Background: a monitor's height is set by a steel carriage that slides in an upright steel column. One of these parts runs along each edge of the carriage.

- Rails: inside faces 96 mm apart and 9.0 mm deep from front to back, with inner corners of 2 mm radius. Their rear lips reach 8 mm in.
- Carriage: 4 mm thick, 164 mm tall, edges 90 mm apart where the part sits. These may be the floors of notches in a plate 94 mm wide, to hold the part lengthways.
- The overhanging screen puts 11 N m on the carriage, shared by both edges, always tipping forward.
- Travel is 110 mm, by hand, a few times a day.
- Sliding friction of the pair: 25 N at most, without rattle. Damping grease is allowed.
- It must not need adjusting.
- 100,000 a year, two for each monitor.

Length matters most here. The 11 N m is carried by forces near the pads' ends, about two-thirds of their length apart. At 156 mm that is 11 / 0.104 = 106 N at each end. With a dry friction of 0.15 the pair would drag with 32 N, over the limit, so the pads run in grease. A 100 mm pad would drag half as much again. The carriage's 164 mm leaves room for small ears to shut the pad in.

The section is a channel that slips over the carriage's edge: a 4.2 mm groove, 4.5 mm deep, in a body 8.6 mm thick. That leaves 0.2 mm of play on each face in the rail, and the same sideways. The outer corners are cut by 2 mm, as much as the rail's inner radius. Cuts of 1.3 mm would clear it only while the pad stands in mid-rail. The tipping load presses the pad against the rail's faces, and there the edges of such cuts would meet the radius after 0.14 mm and hold the flat face 0.06 mm off the steel. With 2 mm the face lies flat, even when the pad is also pushed sideways into the corner.

Acetal slides well on steel and wears slowly. The section is constant, so it is extruded and sawn, and the running faces have no draft.

The part in FreeCAD (millimetres):

```python
"""Slide pad."""

import FreeCAD as App
import Part
from FreeCAD import Vector

FRAME_W = 100
FRAME_D = 13
FRAME_T = 2
CARRIAGE_W = 90
CARRIAGE_T = 4
PAD_L, PAD_PLAY = 156, 0.2


def pad_outline():
    x, y, slot = FRAME_W / 2 - FRAME_T - PAD_PLAY - CARRIAGE_W / 2, FRAME_D / 2 - FRAME_T - PAD_PLAY, CARRIAGE_T / 2 + 0.1
    half = [(0, slot), (-4.5, slot), (-4.5, y), (x - 2, y), (x, y - 2)]  # corners cut by the rail's inner radius
    return [*half, *((u, -v) for u, v in reversed(half))]


points = [Vector(u, v, -PAD_L / 2) for u, v in pad_outline()]
result = Part.Face(Part.makePolygon([*points, points[0]])).extrude(Vector(0, 0, PAD_L))
Part.show(result)
```
